A car's steering knuckle is bolted to the foot of the suspension strut. Two mirror-image parts hold it, one on each side of the plane through the strut's axis and the knuckle's middle. This is one of them; 50,000 a year.

Heights are from the lower bolt.

- Strut tube: 52 mm diameter, lower end at -9.5 mm. The two parts meet behind it and are joined there. Both are also welded to the tube round their top edge, which passes the load on to it.
- Bolts: M14, at 0 and 70 mm, 52.5 and 55 mm from the tube's axis.
- A 2.5 mm steel liner lies between knuckle and part, so the part's inner face is 15 mm from the middle plane. The two are joined.
- Load: 7.6 kN upward at the bolts, for this side.
- Room: up to 130 mm, down to -40 mm, 80 mm out from the axis.
- The shop's presses pull one way, without side cams.
- Salt and stones.

Half a wrap has no undercut, so a one-way press can form it from 3 mm S235, which welds easily. It is then trimmed, pierced and, once welded, painted.

One side hugs the tube with 0.05 mm of play; the other runs out as a flat ear. The load acts about 55 mm off the axis and tries to fold the crease between them. A rib bridges that crease between the bolts. Its crest is 42 mm wide at the tube and narrows as it sinks into the ear, and its flanks slope so that the tool pulls free. The lower edge is turned out at 45° to stiffen it.

The holes are 15 mm above and 16 mm below, with at least 8.5 mm of metal outside them. Even without the liner, the bolts press on them with only 7,600 / (2 x 14 x 3) = 90 MPa. Two shallow 10 mm marks show where the ear is spot welded to the liner.

The part in CadQuery (millimetres):

```python
"""Front bracket. Z runs up the tube's axis, and the lower bolt is at z = 31.5."""

from math import cos, hypot, radians, sin, tan
import cadquery as cq

TUBE_D = 52
TUBE_R = TUBE_D / 2
WRAP_T, CHANNEL_T, WRAP_PLAY = 3, 2.5, 0.05
KNUCKLE_W = 25  # between the ears
EAR_IN = KNUCKLE_W / 2 + CHANNEL_T
WRAP_R, EAR_OUT = TUBE_R + WRAP_PLAY + WRAP_T, EAR_IN + WRAP_T
BRACKET_TOP, CREASE_R = 147, 3
EAR = [(-44, BRACKET_TOP, 20), (-71, 138, 8), (-71, 90, 14), (-64.5, 82, 8), (-64.5, 54, 10), (-70, 46, 14), (-70, 23, 14)]  # x, z, radius
BOLT_HOLES = [(-55, 101.5, 15), (-52.5, 31.5, 16)]  # x, z, diameter
SPOTS, SPOT_D, SPOT_DEEP = [(-55, 125), (-54, 82)], 10, 0.3
RIB_Z, RIB_LONG, RIB_ROOT, RIB_TIP, RIB_SLOPE, RIB_FLANK, RIB_ROUND = 65, 50, 42, 15, 13, 35, 5
RIB_DEEP = 12
FLARE_Z = 19
FOOT = [(-60.5, 14, 4), (-60.5, 0, 2), (-45, 0, 10), (-26, 9, 20), (-2, 14, 20), (21, 14, 1.5), (21, FLARE_Z + 1, 0)]


def rib_section(side, spread):
    """Corners of the rib's trapezoid, its flanks drawn in by side, then all edges moved out by spread."""
    grow = (RIB_ROOT - RIB_TIP) / 2 / RIB_LONG
    tip_x, root_x = -RIB_LONG - spread, spread
    widen = spread * hypot(1, grow) - side
    tip = RIB_TIP / 2 - grow * spread + widen
    root = RIB_ROOT / 2 + grow * spread + widen
    return [(tip_x, -tip), (root_x, -root), (root_x, root), (tip_x, tip)]


def bracket_form(t):
    """The solid behind the front half of the knuckle bracket, t under its outer face."""
    r, ear, low, high = WRAP_R - t, EAR_OUT - t, -10, BRACKET_TOP + 10
    fold = t * tan(radians(22.5))
    form = (
        cq.Workplane("XY", origin=(0, 0, low))
        .circle(r)
        .extrude(high - low)
        .moveTo(-45, 0)
        .rect(90, 2 * ear)
        .extrude(high - low)
        .edges(cq.selectors.BoxSelector((-40, -r, 0), (-5, r, BRACKET_TOP)))
        .fillet(CREASE_R + t)
    )

    slope = radians(RIB_SLOPE)
    outward = cq.Vector(-sin(slope), -cos(slope), 0)
    side = t * tan(radians(90 - RIB_FLANK) / 2)
    rib = (
        cq.Workplane(cq.Plane((0, 0, RIB_Z), (cos(slope), -sin(slope), 0), outward))
        .workplane(offset=r - 0.2)
        .polyline(rib_section(side, 0))
        .close()
        .workplane(offset=-RIB_DEEP)
        .polyline(rib_section(side, RIB_DEEP * tan(radians(RIB_FLANK))))
        .close()
        .loft(ruled=True)
    )
    rib = (
        rib.faces(cq.selectors.DirectionMinMaxSelector(outward))
        .edges()
        .filter(lambda e: e.Length() > RIB_LONG)
        .fillet(RIB_ROUND - t)
    )

    cone = cq.Solid.makeCone(r + 30, r, 30, cq.Vector(0, 0, FLARE_Z - fold - 30), cq.Vector(0, 0, 1))
    return form.union(rib).union(cq.Workplane(obj=cone))


BRACKET_OUTLINE = [(40, FLARE_Z + 1, 0), (40, BRACKET_TOP, 0), *EAR, *FOOT]

blank = cq.Workplane("XZ").polyline([c[:2] for c in BRACKET_OUTLINE]).close().extrude(50)
for x, z, radius in BRACKET_OUTLINE:
    if radius:
        blank = blank.edges(cq.selectors.NearestToPointSelector((x, -25, z))).fillet(radius)
for x, z, d in BOLT_HOLES:
    blank = blank.cut(cq.Workplane("XZ").moveTo(x, z).circle(d / 2).extrude(50))

spots = cq.Workplane("XZ").workplane(offset=EAR_OUT).pushPoints(SPOTS).circle(SPOT_D / 2).extrude(-SPOT_DEEP)

half = bracket_form(0).cut(bracket_form(WRAP_T)).intersect(blank).cut(spots)

result = half
```
